This part carries an outdoor cabinet of 160 kg on a channel that is screwed to the wall. A hoist lowers the cabinet until it hangs.

Heights are from the channel's upper edge, depths from the outer face of the cabinet's back toward the wall.

- Wall: 8 mm deep.
- Channel: 700 mm long. Its lip stands upright at a depth of 0 to 2 mm. From 16 mm below the edge it slopes toward the wall, and it lies on the wall from 26 mm down.
- The back is flat and 763 mm wide, and is free up to 100 mm above the channel.
- Hanging must draw the cabinet against the lip without tools. Lifting must free it.
- Load: 160 × 9.81 = 1,570 N, at rest.
- Rain, up to 40 °C.
- Number per year: 1,200.

The rail is a long hook that drops behind the channel's lip. It is 2 mm galvanised sheet, laser-cut and given two open bends, so no profile has to be rolled for 1,200 a year. It is spot-welded to the back and powder-coated with it.

About 40 mm of its height lies flat on the back, as room for the welds. Below that the sheet slopes out by 4 mm over a drop of 10 and then hangs straight down. The lip's upper corner bears on the slope, and the cabinet's weight wedges its back against the lip.

The wedge multiplies the load. Without friction it is 1,570 / 0.37 = 4.2 kN, spread over the channel's full 700 mm. It tries to pry the rail off the back, so the welds belong close above the upper bend.

The hook's outer face is 6 mm from the back, so it clears the wall by 2 mm. It ends 16 mm below the channel's edge, before the channel's own slope.

The part in FreeCAD (millimetres):

```python
"""Hanging rail."""

import math
import FreeCAD as App
import Part
from FreeCAD import Vector

BODY_T = 2
HANG_L = 700


def band(points, radius, offsets):
    """The strip between two offsets (to the left) of a line through points, whose corners have that radius."""
    points = [Vector(0, y, z) for y, z in points]
    ways = [(b - a).normalize() for a, b in zip(points, points[1:])]
    lefts = [Vector(0, -way.z, way.y) for way in ways]
    sides = []
    for off in offsets:
        edges = []
        last = points[0] + lefts[0] * off
        for corner, before, after in zip(points[1:], lefts, lefts[1:]):
            hand = math.copysign(radius, before.cross(after).x)
            middle = (before + after).normalize()
            centre = corner + middle * (hand / middle.dot(before))
            arc = [centre + side * (off - hand) for side in (before, middle, after)]
            edges.append(Part.LineSegment(last, arc[0]).toShape())
            edges.append(Part.Arc(*arc).toShape())
            last = arc[2]
        edges.append(Part.LineSegment(last, points[-1] + lefts[-1] * off).toShape())
        sides.append(edges)
    start, finish = [
        Part.LineSegment(*[points[end] + lefts[end] * off for off in offsets]).toShape() for end in (0, -1)
    ]
    return Part.Face(Part.Wire(sides[0] + [finish] + sides[1][::-1] + [start]))


def folded(points, t, r=None):
    """The section of a sheet along its middle line; the inner bend radius is one thickness unless given."""
    return band(points, (r or t) + t / 2, (-t / 2, t / 2))


def make_hanging_rail():
    """Hooks over the wall channel"""
    m = BODY_T / 2
    section = folded([(m, 45), (m, 5.2), (m + 4, -4.8), (m + 4, -16)], BODY_T)
    section.translate(Vector(-HANG_L / 2, 0, 0))
    return section.extrude(Vector(HANG_L, 0, 0))


result = make_hanging_rail()
Part.show(result)
```
